The table of a motor stage tells three slot sensors where it is by carrying a blade through them. Measured from midway between two M3 threads, 8 mm apart on the table's flank, the flank runs from 11.5 mm below to 5.5 above; the sensors' slots are 5 wide, centred 9.5 mm out from the flank, open at 13.9 below and end at 21.9 below. The two outer sensors are 118 mm apart, and each must switch as the blade's leading edge reaches its middle, with 102 mm of table travel between the two; nothing but the sensors' beams loads the part, the air is clean, and twenty are made a year.

Width comes straight from the switching points: 118 - 102 = 16 mm.

The blade has to hang 9.5 mm out from the flank, so I crank a strip twice: down the flank, outwards, then down into the slots. The step lies 10.5 below the screws, still on the flank and 3.4 mm above the sensors. The blade ends at 20.5, which puts it 6.6 mm into the slots and leaves 1.4 below.

Sheet 1 mm thick leaves 2 mm to each side in a 5 mm slot, enough for the bends' error. It carries no load, so nothing thicker is needed. 5052-H32 takes an inner bend radius equal to its thickness.

It is laser-cut and bent, which needs no special tool. Two 3.4 mm holes for M3 screws keep it from turning. Tumbling breaks the edges before black anodising.

The model, in build123d:

```python
"""Sensor flag."""

from build123d import *

FAR = (0, 1, 0)
UNDER_FACE = (Align.CENTER, Align.CENTER, Align.MAX)
CLEARANCE = {3: 3.4, 4: 4.5, 5: 5.5}
STAGE_W = 80
FLAG_T = 1
SENSOR_HOUSING_W = 19
SENSOR_Y = SENSOR_HOUSING_W / 2
FLAG_W, FLAG_LEG, FLAG_STEP, FLAG_BLADE, FLAG_HOLE_Z = 16, 4.5, 10.5, 20.5, -5.5  # leg, step and blade are heights from its holes, FLAG_HOLE_Z is the holes' own from the table's top
FLAG_TAPS = [(x, STAGE_W / 2, FLAG_HOLE_Z) for x in (-4, 4)]
FLAG_LINE = [(FLAG_T / 2, FLAG_LEG), (FLAG_T / 2, FLAG_T / 2 - FLAG_STEP), (SENSOR_Y, FLAG_T / 2 - FLAG_STEP), (SENSOR_Y, -FLAG_BLADE)]


def on(points, way):
    return [Plane(p, z_dir=way).location for p in points]


def drilled(points, way, d, deep):
    with Locations(*on(points, way)):
        Cylinder(d / 2, deep, align=UNDER_FACE, mode=Mode.SUBTRACT)


def bent_strip(line, width, thick):
    """Sheet along a centre line in y and z, with the bends' radii."""
    with BuildPart() as strip:
        with BuildSketch(Plane.YZ):
            with BuildLine() as middle:
                FilletPolyline(*line, radius=1.5 * thick)
            trace(middle.line, thick)
        extrude(amount=width / 2, both=True)
    return strip.part


with BuildPart() as flag:
    add(bent_strip(FLAG_LINE, FLAG_W, FLAG_T))
    drilled([(x, FLAG_T, 0) for x, _, _ in FLAG_TAPS], FAR, CLEARANCE[3], FLAG_T)

result = flag.part
```
